- Centres a wafer pod's door on the port door, and passes vacuum to the suction cup around it.
- Datum: the port door's front face. The standard asks for a pin 9 in diameter, 11 proud.
- It slides in a PEEK holder. The bore is 9, starts 2.7 behind the face, and widens to 11 from 15 behind.
- A plug closes the holder 22 behind the face. Vacuum at -80 kPa enters through its middle.
- A spring, 6 outside and 14 long as fitted, stands on the plug. It pushes with 8 N, and with 17 N after 5 mm.
- If a pod misses, the pin must give way by 5 and come back.
- The cup's space lies just in front of the holder. It needs an air passage of at least 2.5 with the pin out and with it pushed home.
- No lubricant. 1,200 a year.

All working surfaces share one axis, so the pin is turned, from stainless 304, and passivated. It runs dry in the PEEK at 8.96 diameter.

The front 5 mm taper at 15° and end in a rounded tip, which leads the pod's door to the middle. At the back a 10.8 collar, 2 thick, rests on the holder's step and keeps the pin in. Its rear face is 17 behind the door's face, so it meets the plug after exactly 5.

A 6.3 pocket holds the spring and ends 8 behind the face, which gives the spring its 14 mm. From there a 3 mm bore carries the vacuum forward.

Two 2.5 cross holes let it out, 5 apart. With the pin out, the rear one opens just in front of the holder. With the pin pushed home, the front one stands in the same place.

The model, in FreeCAD:

```python
"""Registration pin. SEMI E62. Its spring holds its collar on the holder's step, and its taper centres the pod's door; the vacuum comes through its bore and cross holes."""

import math
import FreeCAD as App
import Part
from FreeCAD import Vector

FRONT = Vector(0, -1, 0)
UP = Vector(0, 0, 1)
REGISTER_D = 9
REGISTER_PROUD = 11
PIN_GIVE = 5
DOOR_SPRING_FITTED = 14
SPRING_POCKET_D = 6.3
REGISTER_COLLAR_D, REGISTER_COLLAR_Y, REGISTER_END, REGISTER_TAPER, REGISTER_TAPER_L = 10.8, 15, 17, 15, 5
PLUG_TIP = REGISTER_END + PIN_GIVE
AIR_BORE, REGISTER_BORE, REGISTER_BORE_Y, AIR_HOLE_Y = 2.5, 3, -5.5, 1.3  # no part of the passage is narrower than 2.5
AIR_HOLES = [Vector(0, AIR_HOLE_Y - back, -REGISTER_D / 2) for back in (0, PIN_GIVE)]  # one is open to the cup at each end of the pin's travel
RUNNING = 0.04
NOSE_R = 2


def tan(degrees):
    return math.tan(math.radians(degrees))


def rounds(starts, way, d, length):
    return [Part.makeCylinder(d / 2, length, start, way) for start in starts]


r, collar = (REGISTER_D - RUNNING) / 2, REGISTER_COLLAR_D / 2

# The nose's arc runs from the flat tip to the taper
turn = math.radians(90 - REGISTER_TAPER)
slope = math.radians(REGISTER_TAPER)
setback = NOSE_R * math.tan(turn / 2)
tip = r - REGISTER_TAPER_L * tan(REGISTER_TAPER)
centre = Vector(tip - setback, NOSE_R - REGISTER_PROUD, 0)
arc_start = Vector(tip - setback, -REGISTER_PROUD, 0)
arc_middle = centre + Vector(math.sin(turn / 2), -math.cos(turn / 2), 0) * NOSE_R
arc_end = Vector(tip + setback * math.sin(slope), -REGISTER_PROUD + setback * math.cos(slope), 0)

nose = Part.Arc(arc_start, arc_middle, arc_end).toShape()
sides = Part.makePolygon([
    arc_end,
    Vector(r, REGISTER_TAPER_L - REGISTER_PROUD, 0),
    Vector(r, REGISTER_COLLAR_Y, 0),
    Vector(collar, REGISTER_COLLAR_Y, 0),
    Vector(collar, REGISTER_END, 0),
    Vector(0, REGISTER_END, 0),
    Vector(0, -REGISTER_PROUD, 0),
    arc_start,
])
profile = Part.Face(Part.Wire([nose] + sides.Edges))
piece = profile.revolve(Vector(0, 0, 0), Vector(0, 1, 0), 360)

holes = rounds([Vector(0, PLUG_TIP, 0)], FRONT, SPRING_POCKET_D, DOOR_SPRING_FITTED)
holes += rounds([Vector(0, REGISTER_END, 0)], FRONT, REGISTER_BORE, REGISTER_END - REGISTER_BORE_Y)
holes += rounds(AIR_HOLES, UP, AIR_BORE, REGISTER_D)
for hole in holes:
    piece = piece.cut(hole)

result = piece
Part.show(result)
```
